Behind the vertical slide of a stone carver lie a ball screw and two rails. Cutting water splashes up at them from below. Close that gap.

Datum: the front face of the fixed saddle, its centreline, and its lower edge.

- The sliding plate's back passes 60 mm in front of the saddle. It moves vertically by 370 mm: its lower edge goes from 210 mm below the saddle's lower edge to 160 mm above it.
- Ribs on its edges pass 100 mm either side of the centreline, from 5 mm in front of the saddle forward. They end 34 mm above the plate's lower edge.
- The rails' feet start level with the saddle's lower edge, 52 mm either side of the centreline, and run upward.
- A screw support starts 57 mm above that edge.
- The saddle has two M5 threads for this part, 25 mm either side of the centreline and 22 mm above that edge.
- Nothing may touch the moving parts.
- Only spray and slurry load it. It must come off for cleaning.
- 200 a year.

With no load but water, 2 mm sheet with a single bend will do. The flat part reaches 58 mm forward and is 196 mm wide. That leaves 2 mm to the sliding plate and 2 mm to each rib: narrow enough to stop most spray, wide enough never to rub.

That holds only while the slide is low. In the top 162 mm of its travel the sliding plate's lower edge stands above this sheet, and spray gets in from the front. So the sliding plate's designer is asked for an apron of 3 mm rubber on that plate: let in flush with the plate's back, 170 mm down from its lower edge, and folded back at both sides in line with the ribs and up to their ends. At the top of the travel it then still reaches 6 mm below this sheet. Sheet metal won't do for it: it hangs as low as the spindle's nose, only 80 mm above the cutter's tip, and would hit stone left standing behind the cutter. Rubber bends out of the way. The apron must unscrew, because it hangs in front of this sheet's screws. Until the sliding plate has it, spray still gets in there.

It lies just below the saddle, its underside 4 mm under the lower edge, so its top passes 2 mm below the rails' ends. The upright leg has to fit between the rails, so it is only 78 mm wide. It is 36 mm high and ends 25 mm below the screw support. With the slide at the top and the apron off, two 5.5 mm holes, 50 mm apart, let it come off from the front.

The press brake folds only the narrow leg. If the wide part started just beyond the bend, it would leave a slit 4.5 mm wide and 59 mm long along the saddle on each side of the leg. So it runs back to the saddle's face there, 2 mm below the saddle's edge, with a relief slot 2 mm wide and 4.5 mm deep on each side of the leg to keep the bend free. Powder coating protects the DC01 from slurry.

The model, in FreeCAD:

```python
"""Splash plate. Shuts the gap between Z plate and saddle from below; origin on the saddle's front, level with its own underside."""

import math

import FreeCAD as App
import Part
from FreeCAD import Vector

FRONT = Vector(0, -1, 0)
CLEAR = {4: 4.5, 5: 5.5, 6: 6.6, 8: 9, 10: 11, 12: 13.5}
LINER_T = 2
HG25 = dict(w=23, h=22, pitch=60, screw=6, seat=(11, 9), block=48, length=84, top=40, floor=5.5, square=35)
PLATE_Y = 1065
PLATE_W = 200
PLATE_T = 20
RISER = (25, 20)
Z_RAIL_Y = PLATE_Y + PLATE_T + HG25["top"]
SADDLE_Y = Z_RAIL_Y + RISER[1]
SUPPORT_W = 78
SPLASH_Z, SPLASH_SCREWS = 776, [(x, 802) for x in (-25, 25)]


def block(x0, x1, y0, y1, z0, z1):
    corner = Vector(min(x0, x1), min(y0, y1), min(z0, z1))
    return Part.makeBox(abs(x1 - x0), abs(y1 - y0), abs(z1 - z0), corner)


def rods(points, way, d, length):
    return [Part.makeCylinder(d / 2, length, p, way) for p in points]


def fold(x, front, top, t, length):
    """Sheet of thickness t from y = front to the origin and up to z = top, bent to an inside radius of t."""
    def bend(r, angle):
        a = math.radians(angle)
        return Vector(x, -2 * t + r * math.cos(a), 2 * t + r * math.sin(a))

    start, end = Vector(x, front, 0), Vector(x, 0, top)
    far_end, far_start = Vector(x, -t, top), Vector(x, front, t)
    outer = [bend(2 * t, a) for a in (-90, -45, 0)]
    inner = [bend(t, a) for a in (0, -45, -90)]
    profile = Part.Wire([
        Part.LineSegment(start, outer[0]).toShape(),
        Part.Arc(*outer).toShape(),
        Part.LineSegment(outer[2], end).toShape(),
        Part.LineSegment(end, far_end).toShape(),
        Part.LineSegment(far_end, inner[0]).toShape(),
        Part.Arc(*inner).toShape(),
        Part.LineSegment(inner[2], far_start).toShape(),
        Part.LineSegment(far_start, start).toShape(),
    ])
    return Part.Face(profile).extrude(Vector(length, 0, 0))


w, front, t, screw = PLATE_W / 2 - 2, PLATE_Y + PLATE_T + 2 - SADDLE_Y, LINER_T, SPLASH_SCREWS[0][1] - SPLASH_Z
plate = block(-w, w, front, 0, 0, t)
# Room for the leg's bend, with a relief slot on each side of it
plate = plate.cut(block(-SUPPORT_W / 2 - t, SUPPORT_W / 2 + t, -2 * t - 0.5, 0, 0, t))
plate = plate.fuse(fold(-SUPPORT_W / 2, front, screw + 10, t, SUPPORT_W)).removeSplitter()
plate = plate.cut(rods([Vector(x, 0, screw) for x, _ in SPLASH_SCREWS], FRONT, CLEAR[5], t))

result = plate
Part.show(result)
```
